- First gear on the shaft of a small DC motor. The same part serves two drives in one toy.
- Shaft: plain, 2 mm, ending 9 mm from the motor's face.
- Mating wheel: 28 teeth, module 0.5, pressure angle 20°, profile shift −0.4, centre distance 9 mm.
- The wheel's teeth lie 6.9 to 8.7 mm from the motor's face in one drive, and 9.1 to 10.9 mm in the other.
- A housing wall stands 11.3 mm from the motor's face.
- Ratio wanted: 3.5 to 1.
- 10,000 rpm; motor torque 0.7 mN m running and 3.7 mN m stalled.
- Fitted by a hand press without a gauge, and never removed.
- 240,000 a year.

A ratio of 3.5 against 28 teeth means 8 teeth. So few teeth would be undercut and leave little wall over the shaft, so I shift the profile by +0.4. The root radius becomes 1.58 mm, with 0.6 mm of wall round the bore. Unshifted, it would be 0.4 mm.

In one drive the wheel lies beyond the end of the shaft. The pinion is therefore 6 mm long, with a blind bore 4.2 mm deep. Pressed on until the shaft meets the bore's floor, it spans 4.8 to 10.8 mm from the motor and meets both wheels. The floor also replaces a gauge.

The bore is 1.96 mm, so 0.04 mm of interference carries the torque. At stall a tooth takes 3.7/2 = 1.9 N, which acetal bears, and it runs quietly. It is injection moulded, with the gate sunk in a 0.6 mm pocket in the closed end, so its mark can't touch the housing.

The model, in FreeCAD:

```python
"""Pinion. It is pressed on until the motor's shaft meets the floor of its bore.
z counts toward the motor from the closed end, which then lies 10.8 mm from the motor's face."""

import math
import FreeCAD as App
import Part
from FreeCAD import Vector

GATE_POCKET_D, GATE_POCKET_H = 1.8, 0.6  # sinks a gate's vestige under a face that runs
GAP = 0.2  # size of the lead-in at the bore's mouth
SHAFT_GRIP = 0.04  # interference on the plain 2 mm shaft of a 130 motor
PIN_D = 2
MODULE = 0.5
SHIFT = 0.4
BACKLASH = 0.1
PINION_ADDENDUM, DEDENDUM = 0.95, 1.25  # in modules; the contact ratios stay above 1 with all bearing play taken up
PINION_TEETH, PINION_L, PINION_BORE_L = 8, 6, 4.2


def toward(angle, length=1.0):
    return Vector(length * math.cos(math.radians(angle)), length * math.sin(math.radians(angle)), 0)


def involute_half_angle(r, pitch_r, thickness):
    base = pitch_r * math.cos(math.radians(20))

    def roll(radius):
        a = math.acos(min(base / radius, 1))
        return math.tan(a) - a

    return thickness / (2 * pitch_r) + roll(pitch_r) - roll(r)


def gear_face(teeth):
    """Pinions have a positive shift and their wheels the same negative one."""
    pitch_r = MODULE * teeth / 2
    thickness = MODULE * (math.pi / 2 + 2 * SHIFT * math.tan(math.radians(20))) - BACKLASH / 2
    root, tip = pitch_r + MODULE * (SHIFT - DEDENDUM), pitch_r + MODULE * (SHIFT + PINION_ADDENDUM)
    start = max(root + 0.05, pitch_r * math.cos(math.radians(20)))
    radii = (root, start, 0.55 * start + 0.45 * tip, tip)
    half_angles = [math.degrees(involute_half_angle(max(r, start), pitch_r, thickness)) for r in radii]
    flanks = []
    for k in range(teeth):
        up, down = ([toward(360 * k / teeth + s * h, r) for r, h in zip(radii, half_angles)] for s in (-1, 1))
        flanks.append((up, down))
    edges = []
    for k, (up, down) in enumerate(flanks):
        next_up = flanks[(k + 1) % teeth][0]
        edges += [
            Part.LineSegment(up[0], up[1]).toShape(),
            Part.Arc(up[1], up[2], up[3]).toShape(),
            Part.LineSegment(up[3], down[3]).toShape(),
            Part.Arc(down[3], down[2], down[1]).toShape(),
            Part.LineSegment(down[1], down[0]).toShape(),
            Part.LineSegment(down[0], next_up[0]).toShape(),
        ]
    return Part.Face(Part.Wire(edges))


pinion = gear_face(PINION_TEETH).extrude(Vector(0, 0, PINION_L))
bore = Part.makeCylinder((PIN_D - SHAFT_GRIP) / 2, PINION_BORE_L + 1, Vector(0, 0, PINION_L - PINION_BORE_L))
lead_in = Part.makeCone(PIN_D / 2 - 0.1, PIN_D / 2 + GAP + 0.01, GAP + 0.11, Vector(0, 0, PINION_L - GAP - 0.1))
gate_pocket = Part.makeCone(GATE_POCKET_D / 2, GATE_POCKET_D / 2 - GATE_POCKET_H * math.tan(math.radians(10)), GATE_POCKET_H)

result = pinion.cut(bore).cut(lead_in).cut(gate_pocket)
Part.show(result)
```
